On top of a gripper's bearing tower we need a cap that holds the bearings down and carries the motor. The two should lift off together. Measure from the tower's top face, which is level with the upper bearing.

The tower is 22 mm across, with M3 threaded inserts 12.5 mm to either side of the axis. The bearing's outer ring is 16 mm and must be held without touching the inner ring (10.6 mm). A nut 10.4 mm across turns inside, up to 14.9 mm. Its set screw, at 12.1 mm height, is tightened with a 1.5 mm key from the side, square to the line of the inserts.

The N20 motor's face, 12 × 10 mm, sits at 19.5 mm with its shaft down. It has a 4 mm boss and two M1.6 threads 9 mm apart, 1.5 mm deep. Opening can push the bearings up with 50 N; the motor's twist reaches 32 N mm. 20 a year.

The cap is a stiff tube with a lid. I print it in solid PETG with the motor's seat on the bed, which makes that face flat.

The bore is 14.4 mm, so the rim covers the outer 0.8 mm of the bearing and stays clear of the inner ring. 50 N on that ring of 38 mm² is 1.3 MPa. The wall is 3.8 mm thick, with two ears for long M3 screws down into the tower.

The lid is 2.6 mm thick. With M1.6 × 4 screws that puts 1.4 mm of thread into the motor, and their heads end 0.4 mm above the turning nut. A thicker lid would bring the heads down onto it.

A 4 mm hole in the side lets the key through to the set screw. The boss has 0.1 mm of play all round in its 4.2 mm hole, because the motor's shaft, already in the nut, centres the cap. The motor's three holes are drilled in a jig.

CAD program (build123d, mm):

```python
"""Bearing cap. Holds the outer rings down and carries the motor; the two lift off together. The motor's shaft centres it.

z = 0 is the tower's top face; BEARING_Z, SHAFT_SCREW_Z and MOTOR_Z are measured from the tower's foot, 26.5 mm lower.
"""

from build123d import *

BEARING_W = 5
BEARING_Z = 16.5
BEARING_TOP = BEARING_Z + 2 * BEARING_W
LEDGE_D = 14.4  # touches the bearing's outer ring only
TOWER_D = 22
EAR_R = 12.5
EAR_D = 8.4
EAR_BLEND = 1.5
SHAFT_SCREW_Z = 38.6
KEY_HOLE = 4  # through the cap, for that screw
MOTOR_Z, MOTOR_SEAT_T = 46, 2.6  # the cap's top
MOTOR_SCREWS, MOTOR_HOLE = 9, 1.8  # between the two M1.6, and their holes
MOTOR_BOSS_HOLE = 4.2
M3_HOLE = 3.6
UP = (Align.CENTER, Align.CENTER, Align.MIN)


def tower_outline():
    """The bearing tower with its two ears."""
    with BuildSketch() as tower:
        Circle(TOWER_D / 2)
        SlotCenterToCenter(2 * EAR_R, EAR_D)
        fillet(tower.vertices().filter_by(lambda v: 1 < abs(v.X) < EAR_R - 0.5 and abs(v.Y) > 1), EAR_BLEND)
    return tower.sketch


tower, height = tower_outline(), MOTOR_Z - BEARING_TOP
with BuildPart() as cap:
    extrude(tower, amount=height)
    Cylinder(LEDGE_D / 2, height - MOTOR_SEAT_T, align=UP, mode=Mode.SUBTRACT)
    Hole(MOTOR_BOSS_HOLE / 2)
    with GridLocations(MOTOR_SCREWS, 0, 2, 1):
        Hole(MOTOR_HOLE / 2)
    with GridLocations(2 * EAR_R, 0, 2, 1):
        Hole(M3_HOLE / 2)
    with Locations(Location((0, 0, SHAFT_SCREW_Z - BEARING_TOP), (-90, 0, 0))):
        Cylinder(KEY_HOLE / 2, TOWER_D, align=UP, mode=Mode.SUBTRACT)

result = cap.part
```
